- Carries the blade motor of a robotic mower and takes 21 W of heat out of a sealed housing. 8,000 a year.
- Datum: ground under the blade axis.
- Motor: stands upright, face at z 65, 52 mm across, pilot 22, four M4 threads on a 38 mm circle; sealed by an O-ring of 45 mm bore and 1.5 mm cord.
- Housing: underside at z 52, round opening of 57.2 mm with an O-ring in its mouth; screw bosses for 3.5 mm screws at (±44, ±18). A moulding stub sticks out at (0, −55).
- Below: blade 240 mm across at up to 4,000 rpm, top face no higher than z 42. Its hub, 40 mm across, rises to z 56.
- A guard ring surrounds it from radius 106.
- Wet grass and rain from below.

The heat has to leave through the floor, and the best moving air is right above the blade. So the part is a hat: its crown holds the motor inside, and its 130 mm brim lies under the housing in the draught. I estimate 1.4 K/W, or 30 K at 21 W; that needs a test.

Die-cast aluminium conducts well and gives this shape in one shot. The crown is 3 mm thick and the brim 2.5 mm. Inside, the hat is about 50 mm across, which leaves 5 mm round the hub and 6 mm above it at its highest. The heads of the motor's screws, 3.1 mm high, hang into that gap and leave 2.9 mm.

The crown has a pilot hole, four screw holes and an O-ring groove 1.15 mm deep, so a 1.5 mm cord is squeezed by 0.35 mm. Upright walls would drag in the die, so the groove's walls have 5° of draft each, which widens it from 2 mm at its floor to 2.2 mm at its mouth. An 8 mm hole in the brim clears the housing's stub. There are two, opposite each other, so the part fits either way round. A small flat on the brim is where the gate is trimmed.

The model, in CadQuery:

```python
"""Heat sink. Carries the blade motor, and spreads its heat under the tub (the housing), in the blade's draught."""

import math
import cadquery as cq

sides = (1, -1)
corners = [(sx, sy) for sy in (-1, 1) for sx in sides]  # signs of x and y: (+, -), (-, -), (+, +), (-, +)
tub_z = 52
groove_deep = 1.15
groove_wide = 2  # at its floor
groove_draft = 5  # on each wall, so that it leaves the die
cutter_bolts = 38
cutter_pilot = 22
cutter_z = 65
cutter_ring_d = 45
sink_d, sink_thick, sink_hat_d, sink_wall = 130, 2.5, 57, 3
sink_screws = [(sx * 44, sy * 18) for sx, sy in corners]
sprue_y, sprue_relief = -55, 8  # the tub's sprue, and the hole in the heat sink that clears its stub


def tan(angle):
    return math.tan(math.radians(angle))


def pin(d, z0, z1, draft, places):
    """Round holes, d across at z0, that widen by their draft down to z1."""
    deep = z0 - z1
    cone = cq.Solid.makeCone(d / 2, d / 2 + deep * tan(draft), deep, dir=cq.Vector(0, 0, -1))
    return cq.Workplane("XY", origin=(0, 0, z0)).pushPoints(places).eachpoint(lambda place: cone.moved(place))


def profile(points, rounds=()):
    """A half section (r, z) to revolve about z; rounds: (r, z, radius) of corners to round."""
    sketch = cq.Sketch().polygon([*points, points[0]])
    for r, z, radius in rounds:
        sketch = sketch.vertices(cq.selectors.NearestToPointSelector((r, z, 0))).fillet(radius).reset()
    return sketch


def turned(points, rounds=()):
    return cq.Workplane("XZ").placeSketch(profile(points, rounds)).revolve(360, (0, 0, 0), (0, 1, 0))


def square_of(circle):
    """Four places on a bolt circle, at 45 degrees."""
    side = circle / 2 * math.sqrt(0.5)
    return [(sx * side, sy * side) for sx, sy in corners]


def ring_groove(bore):
    """For an O-ring between two faces; it widens by its draft toward its mouth."""
    r, lean = bore / 2, groove_deep * tan(groove_draft)
    return turned([(r, 0), (r + groove_wide, 0), (r + groove_wide + lean, groove_deep), (r - lean, groove_deep)])


r, under, ceiling = sink_hat_d / 2, tub_z - sink_thick, cutter_z - sink_wall
inside = r - sink_wall - 0.5
section = [(0, ceiling), (inside, ceiling), (inside + 0.7, under), (sink_d / 2 - 0.1, under), (sink_d / 2, tub_z), (r, tub_z), (r - 0.5, cutter_z), (0, cutter_z)]
sink = turned(section, [(inside, ceiling, 1.5), (inside + 0.7, under, 3), (r, tub_z, 0.6), (r - 0.5, cutter_z, 1.5)])

# a flat where the gate is trimmed
sink = sink.cut(cq.Workplane("YZ", origin=(sink_d / 2 - 0.5, 0, tub_z)).rect(sink_d, 20).extrude(5))

sink = (
    sink.cut(pin(cutter_pilot + 0.2, cutter_z, ceiling, 3, [(0, 0)]))
    .cut(ring_groove(cutter_ring_d).translate((0, 0, cutter_z - groove_deep)))
    .cut(pin(4.4, cutter_z, ceiling, 3, square_of(cutter_bolts)))
    .cut(pin(3.9, tub_z, under, 3, sink_screws))
    .cut(pin(sprue_relief, tub_z, under, 3, [(0, sprue_y), (0, -sprue_y)]))  # two, so that it fits either way round
)

result = sink
```
